We need a blade guard for a 103 g toy quadcopter, 50,000 a year. Measure from the craft's centre, z up from the ground.

Rotors stand at (±49, ±48). Their blades reach 43 mm from each shaft and run between z = 42 and 50. The guard is carried by four shaft tubes, about 6.2 mm across, and by a 3.2 mm screw post 7.6 mm outboard of each, on a line 50° from the x axis. The posts end at z = 28.5. A motor cap clamps down at z = 31.5 with the same 1.4 mm screw, and leaves openings outboard and to both sides. The motor's can starts 4.5 mm inboard of the shaft.

The worst bump is a wall at 1 m/s, or 0.05 J. Blades that do get touched are stopped electronically. The carton allows 220 x 220 mm and 60 mm in height. Beginners will hit things often, so it must not crack.

Repeated knocks decide the material: polypropylene bends and recovers where a stiffer plastic would crack. One injection moulding covers all four rotors, so neighbouring lobes support each other.

The rim is 1.8 mm wide and 2.5 mm high, with its inside 48 mm from each shaft, 5 mm clear of the blades. Grooved Vs at the sides act as springs, and curved necks join the lobes at front and rear. Two wedge pads on each lobe meet the wall first. Over them the guard measures about 202 x 200 mm.

Three struts a lobe run level under the blades, then climb to the rim. They start from a 6.3 mm collar, open towards the motor, with a screw eye 3 mm thick to fill the clamp.

The full bump is too much for it. I estimate that 3 N closes the 5 mm gap, which absorbs only 0.008 J. After that the rim touches the blades.

The model, in CadQuery:

```python
"""Guard."""

import math
import cadquery as cq

ROTOR_X, ROTOR_Y, ARM_ANGLE = 49, 48, 50
TOP = 50  # top of the guard
BOSS_DRAFT = 0.6
ROTORS = {"front right": (-1, -1), "rear right": (-1, 1), "rear left": (1, 1), "front left": (1, -1)}
CLEAR_D = 1.6
POST_U, EYE_D = 7.6, 4
RIM_R, RIM_W, RIM_H, NECK_R = 48, 1.8, 2.5, 6
PAD_ANGLES, PAD_SWEEP, PAD_RAMP, PAD_R = (21.5, 75), 42, 3.5, (54.6, 53.2)  # side pad, end pad
PAD_GROOVES, GROOVE_W, GROOVE_DEPTH = (5.5, 11.5, 17, 22, 26.5), 0.6, 0.3  # degrees from the pad's tip
SPRING_PLAN = [(84.5, 13.5), (79.4, 7), (81.5, 2.4), (85.8, 0.8)]  # outer edge of half a side spring
SPRING_INSIDE = [(82.6, 0), (79.6, 1.4), (76.4, 6.8), (81.5, 12.9)]
SPRING_GROOVE = [(81.2, 11), (78, 6.8), (80.5, 2.2), (81, 2.4), (78.6, 6.8), (81.7, 10.7)]
STRUT_Z, STRUT_H, STRUT_W, STRUT_KNEE_R, STRUT_ELBOW = 29.5, 2, 1.6, 23, (46.8, 43.6)
STRUT_BLEND, STRUT_GROOVE_R = 1.5, 30
STRUT_ANGLES = {-1: 46, 1: 52}  # outer strut of the front and of the rear lobes
COLLAR_D, COLLAR_BORE, COLLAR_ARC, COLLAR_Z = 8.3, 6.3, 250, 28.5  # the struts deepen to the collar


def lean(height, angle):
    return abs(height) * math.tan(math.radians(angle))


def polar(radius, angle):
    return radius * math.cos(math.radians(angle)), radius * math.sin(math.radians(angle))


def oblong(x0, x1, y0, y1):
    return [(x0, y0), (x1, y0), (x1, y1), (x0, y1)]


def post(d, root, tip, at=(0, 0), draft=BOSS_DRAFT):
    """A round boss or core pin, d across at its tip."""
    return (
        cq.Workplane("XZ")
        .polyline([(0, root), (d / 2 + lean(tip - root, draft), root), (d / 2, tip), (0, tip)])
        .close()
        .revolve(360, (0, 0, 0), (0, 1, 0))
        .translate((*at, 0))
    )


def pin(d, z0, z1, at=(0, 0)):
    return post(d, z0, z1, at, draft=0)


def at_rotor(sx, sy, angle):
    """On a propeller shaft, with X pointing outward at the angle from the craft's X axis."""
    return cq.Location((sx * ROTOR_X, sy * ROTOR_Y, 0), (0, 0, sy * (90 - sx * (90 - angle))))


PODS = [at_rotor(sx, sy, ARM_ANGLE) for sx, sy in ROTORS.values()]
LOBES = [at_rotor(sx, sy, STRUT_ANGLES[sy]) for sx, sy in ROTORS.values()]
RIM_Z = TOP - RIM_H
STRUT_BACK = [(STRUT_KNEE_R, STRUT_Z + STRUT_H), STRUT_ELBOW, (RIM_R - 0.5, RIM_Z)]


def on_lobe(radius, angle):
    x, y = polar(radius, angle)
    return ROTOR_X + x, ROTOR_Y + y


def make_strut():
    """Level from the collar, then up a grooved ramp to an elbow, which blends into the rim."""
    outer, elbow_z = RIM_R + RIM_W - 0.1, STRUT_ELBOW[1]
    knees = [(STRUT_KNEE_R + 0.5, STRUT_Z), (outer - 0.5, elbow_z - 1), *STRUT_BACK[:2]]
    inner = COLLAR_BORE / 2 + 0.3
    points = [
        (inner, COLLAR_Z),
        (POST_U + EYE_D, COLLAR_Z),
        *knees[:2],
        (outer, RIM_Z),
        *STRUT_BACK[::-1],
        (inner, STRUT_Z + STRUT_H),
    ]
    side = cq.Sketch().polygon([*points, points[0]])
    for knee, radius in zip(knees, (10, 3.5, 8, 1.5)):
        side = side.vertices(cq.selectors.NearestToPointSelector((*knee, 0))).fillet(radius).reset()
    blank = cq.Workplane("XZ").placeSketch(side).extrude(STRUT_W, both=True)

    half = STRUT_W / 2
    wide = half + lean(RIM_Z - COLLAR_Z, BOSS_DRAFT)
    drafted = (
        cq.Workplane("YZ")
        .polyline([(-half, COLLAR_Z), (half, COLLAR_Z), (wide, RIM_Z), (-wide, RIM_Z)])
        .close()
        .extrude(outer + 1)
    )

    above = (
        cq.Workplane("XZ")
        .polyline([STRUT_BACK[0], (outer - 1.2, elbow_z), (outer - 1.2, RIM_Z), (STRUT_KNEE_R, RIM_Z)])
        .close()
        .extrude(STRUT_W, both=True)
    )
    groove = (
        cq.Workplane("XZ")
        .polyline(oblong(STRUT_GROOVE_R, outer + 1, STRUT_Z, RIM_Z - STRUT_BLEND))
        .close()
        .extrude(GROOVE_W / 2, both=True)
        .cut(blank.translate((-GROOVE_DEPTH, 0, GROOVE_DEPTH / 2)))
        .cut(above)
    )

    flank = half + STRUT_BLEND
    blend_plane = cq.Workplane("YZ", origin=(RIM_R + 0.1, 0, 0))
    rounds = (
        cq.Workplane("YZ", origin=(RIM_R + 0.1, 0, 0))
        .pushPoints([(-flank, RIM_Z - STRUT_BLEND - 0.03), (flank, RIM_Z - STRUT_BLEND - 0.03)])
        .circle(STRUT_BLEND)
        .extrude(RIM_W - 0.4)
    )
    blend = (
        blend_plane
        .polyline(oblong(-flank + 0.2, flank - 0.2, RIM_Z - STRUT_BLEND + 0.1, RIM_Z))
        .close()
        .extrude(RIM_W - 0.4)
        .cut(rounds)
    )
    return blank.intersect(drafted).cut(groove).union(blend)


def rim_quarter():
    """One lobe, from the side spring round to the neck at the end of the craft."""
    outer = RIM_R + RIM_W
    neck = math.degrees(math.acos(-ROTOR_X / (outer + NECK_R)))
    neck_y = on_lobe(outer + NECK_R, neck)[1]
    start = -math.degrees(math.atan2(ROTOR_Y - SPRING_PLAN[0][1], SPRING_PLAN[0][0] - ROTOR_X))
    (side, end), (side_r, end_r) = PAD_ANGLES, PAD_R

    def on_neck(radius):
        """Middle of the neck's arc."""
        x, y = polar(radius, neck / 2 - 135)
        return x, neck_y + y

    return (
        cq.Workplane("XY", origin=(0, 0, RIM_Z))
        .polyline([SPRING_INSIDE[0], (SPRING_PLAN[-1][0], 0), *SPRING_PLAN[:0:-1], on_lobe(outer, start)])
        .threePointArc(on_lobe(outer, (start + side - PAD_SWEEP) / 2), on_lobe(outer, side - PAD_SWEEP))
        .threePointArc(on_lobe(outer + 0.3 * (side_r - outer), side - PAD_SWEEP / 2), on_lobe(side_r, side))
        .lineTo(*on_lobe(outer, side + PAD_RAMP))
        .threePointArc(on_lobe(outer, (side + end) / 2), on_lobe(outer, end - PAD_RAMP))
        .lineTo(*on_lobe(end_r, end))
        .threePointArc(on_lobe(outer + 0.35 * (end_r - outer), end + PAD_SWEEP / 2), on_lobe(outer, end + PAD_SWEEP))
        .threePointArc(on_lobe(outer, (end + PAD_SWEEP + neck) / 2), on_lobe(outer, neck))
        .threePointArc(on_neck(NECK_R), (0, neck_y - NECK_R))
        .lineTo(0, neck_y - NECK_R - RIM_W)
        .threePointArc(on_neck(NECK_R + RIM_W), on_lobe(RIM_R, neck))
        .threePointArc(on_lobe(RIM_R, ARM_ANGLE), on_lobe(RIM_R, start - 2))
        .lineTo(*SPRING_INSIDE[2])
        .lineTo(*SPRING_INSIDE[1])
        .close()
        .extrude(RIM_H)
    )


def make_guard():
    guard = rim_quarter()
    groove = (
        cq.Workplane("XY")
        .box(PAD_R[0] - RIM_R + 2, GROOVE_W, GROOVE_DEPTH, centered=(False, True, False))
        .translate((RIM_R - 1, 0, TOP - GROOVE_DEPTH))
    )
    for tip, way in zip(PAD_ANGLES, (-1, 1)):
        for step in PAD_GROOVES:
            guard = guard.cut(
                groove.rotate((0, 0, 0), (0, 0, 1), tip + way * step).translate((ROTOR_X, ROTOR_Y, 0))
            )
    guard = guard.cut(
        cq.Workplane("XY", origin=(0, 0, TOP - GROOVE_DEPTH)).polyline(SPRING_GROOVE).close().extrude(GROOVE_DEPTH)
    )
    guard = guard.mirror("YZ", union=True).mirror("XZ", union=True)

    strut = make_strut().val()
    for lobe in LOBES:
        for angle in (-90, 0, 90):
            guard = guard.union(cq.Workplane(obj=strut.moved(lobe * cq.Location((0, 0, 0), (0, 0, angle)))))

    collar = (
        cq.Workplane("XZ")
        .polyline(oblong(COLLAR_BORE / 2, COLLAR_D / 2, COLLAR_Z, STRUT_Z + STRUT_H))
        .close()
        .revolve(COLLAR_ARC, (0, 0, 0), (0, 1, 0))
        .rotate((0, 0, 0), (0, 0, 1), -COLLAR_ARC / 2)
    )
    boss = post(EYE_D - 0.1, STRUT_Z + STRUT_H, COLLAR_Z, (POST_U, 0))
    clearance = pin(CLEAR_D, COLLAR_Z, STRUT_Z + STRUT_H, (POST_U, 0))
    for pod in PODS:
        guard = (
            guard
            .union(cq.Workplane(obj=collar.val().moved(pod)))
            .union(cq.Workplane(obj=boss.val().moved(pod)))
            .cut(cq.Workplane(obj=clearance.val().moved(pod)))
        )
    return guard


result = make_guard()
```
